An electric outboard leg hangs in a swivel block, and this part sets its depth. The leg's column is 28.6 mm across; with motor and head it weighs 8.3 kg. Datum: the column's axis, at the block's top face.

The part rests on that face and turns with the leg, 90° each way. The block has a bore 36 mm across and 25 mm deep below the datum. An M6 lock screw enters it from the side at 11 mm down, and must also keep the part from lifting out. A 6 mm pin, 24 mm aft of the axis, stands 6 mm above the face; use it to end the swivel. The propeller pushes with 220 N, in normal use 855 mm below the face; the leg's only other bearing is a bush in the block, 136 mm below the face.

Depth is changed by hand, without tools. The head's neck stands 189 mm above the face in normal use. When the leg is tilted up, anything more than 30 mm forward of the axis passes between two plates 52 mm apart. Wet, salty, sunny. 20 a year.

Three jobs meet here: grip the column, turn in the block and stop at 90°. One printed PA12 piece does all three, with grooves that would take several set-ups to cut.

A skirt 35.5 mm across and 20 mm long turns in the block's bore with 0.5 mm of play. Its groove, 6.4 mm wide at the lock screw's height, lets the screw run round or clamp, and holds the collar down. It is 1.2 mm deep, so free the swivel with half a turn of the screw, which leaves at least 0.7 mm engaged; a full turn may leave only 0.2 mm.

In normal use the thrust acts 719 mm below the bush, and the skirt's middle lies 126 mm above it, so the skirt takes 220 × 719 / 126, about 1260 N, sideways. On the 13.6 mm of its length that the groove leaves, that is 2.6 MPa. The part is 35 mm high, so the leg can be let down another 189 − 35 = 154 mm before its neck meets it. The skirt then takes 220 × 873 / 126, about 1520 N, or 3.2 MPa. PA12 bears either easily.

The bore has 0.1 mm of play on the column. A 3 mm slit down one side closes under an M6 screw through two ears. To hold 8.3 kg at a friction of 0.2 it needs about 410 N of grip, which a hand knob gives. A hexagon pocket holds the nut, so no spanner is needed.

The ears are 24 mm wide together, which leaves 14 mm for a knob before the tilt plates. Ears and knob pass between the plates only with the leg steered straight ahead, so straighten it before tilting it right up. The body's waist gives the knob room to turn. Underneath, an arc groove 7 mm deep clears the pin's top and stops on it at each end.

The part in CadQuery (millimetres):

```python
"""Depth collar. Grips the column and turns in the swivel block; the lock screw runs in the groove of its skirt."""

import math
import cadquery as cq

INCH = 25.4
CLEAR = {3: 3.4, 4: 4.5, 5: 5.5, 6: 6.6, 8: 8.5, 10: 10.5}  # clearance holes
BLOCK_TOP = 50
BLOCK_SEAT = 36
SWIVEL = 90
STOP_R = 24
STOP_SLOT = 6.6
STOP_DEPTH = 7
LOCK_B = 39  # swivel lock screw; this and BLOCK_TOP are heights above the leg's tilt pivot, while the part's own z = 0 is the block's top face
COLLAR_D, COLLAR_H, COLLAR_EAR, COLLAR_EAR_HALF, COLLAR_SCREW, COLLAR_SLIT = 60, 35, 50, 12, (39, 22), 3  # the knob turns clear of the rim, and passes between the tilt plates as the leg tilts
SKIRT_L, SKIRT_PLAY, SKIRT_GROOVE = 20, 0.5, 1.2
COLUMN_D = 1.125 * INCH


def polar(radius, degrees, centre=(0, 0)):
    return centre[0] + radius * math.cos(math.radians(degrees)), centre[1] + radius * math.sin(math.radians(degrees))


def revolved(points):
    """Revolves a closed outline of (radius, z) points about z."""
    return cq.Workplane("XZ").polyline(points).close().revolve(360, (0, 0, 0), (0, 1, 0))


def spin(profile):
    """Revolves (radius, z) points about z; the ends are closed to the axis."""
    return revolved([(0, profile[0][1]), *profile, (0, profile[-1][1])])


def groove(d, start, end):
    return revolved([(d / 2, start), (d, start), (d, end), (d / 2, end)])


def clamp_ears(origin):
    """Screw hole and nut pocket across a slit."""
    plane = cq.Workplane("XZ", origin=origin)
    screw = plane.circle(CLEAR[6] / 2).extrude(COLLAR_EAR_HALF, both=True)
    nut = plane.workplane(offset=-COLLAR_EAR_HALF).polygon(6, 2 * 10.3 / math.sqrt(3)).extrude(5)
    return screw.union(nut)


def arc_slot(radius, start, end, width, depth):
    """A round-ended slot along an arc about z, from z = 0 up."""
    inner, outer, middle = radius - width / 2, radius + width / 2, (start + end) / 2
    return (
        cq.Workplane("XY")
        .moveTo(*polar(outer, start))
        .threePointArc(polar(outer, middle), polar(outer, end))
        .threePointArc(polar(width / 2, end + 90, polar(radius, end)), polar(inner, end))
        .threePointArc(polar(inner, middle), polar(inner, start))
        .threePointArc(polar(width / 2, start - 90, polar(radius, start)), polar(outer, start))
        .close()
        .extrude(depth)
    )


skirt, lock = (BLOCK_SEAT - SKIRT_PLAY) / 2, LOCK_B - BLOCK_TOP

collar = spin([
    (skirt - 1, -SKIRT_L), (skirt, 1 - SKIRT_L), (skirt, 0),
    (COLLAR_D / 2, 0), (COLLAR_D / 2, 10),
    (COLLAR_D / 2 - 7, 15), (COLLAR_D / 2 - 7, 22),
    (COLLAR_D / 2 - 3, 26), (COLLAR_D / 2 - 3, COLLAR_H - 2), (COLLAR_D / 2 - 5, COLLAR_H),
])
collar = collar.cut(groove(2 * (skirt - SKIRT_GROOVE), lock - 3.2, lock + 3.2))

ear = (
    cq.Workplane("XY")
    .box(COLLAR_EAR, 2 * COLLAR_EAR_HALF, 22)
    .edges("|Y")
    .fillet(8)
    .translate((COLLAR_EAR / 2, 0, COLLAR_SCREW[1]))
)
collar = collar.union(ear)

column = spin([(COLUMN_D / 2 + 0.05, -SKIRT_L), (COLUMN_D / 2 + 0.05, COLLAR_H - 1), (COLUMN_D / 2 + 1, COLLAR_H)])
slit = (
    cq.Workplane("XY", origin=(0, 0, -SKIRT_L))
    .box(COLLAR_EAR, COLLAR_SLIT, SKIRT_L + COLLAR_H, centered=(False, True, False))
)
collar = (
    collar.cut(column)
    .cut(slit)
    .cut(clamp_ears((COLLAR_SCREW[0], 0, COLLAR_SCREW[1])))
    .cut(arc_slot(STOP_R, 180 - SWIVEL + 0.5, 180 + SWIVEL - 0.5, STOP_SLOT, STOP_DEPTH))
)

result = collar
```
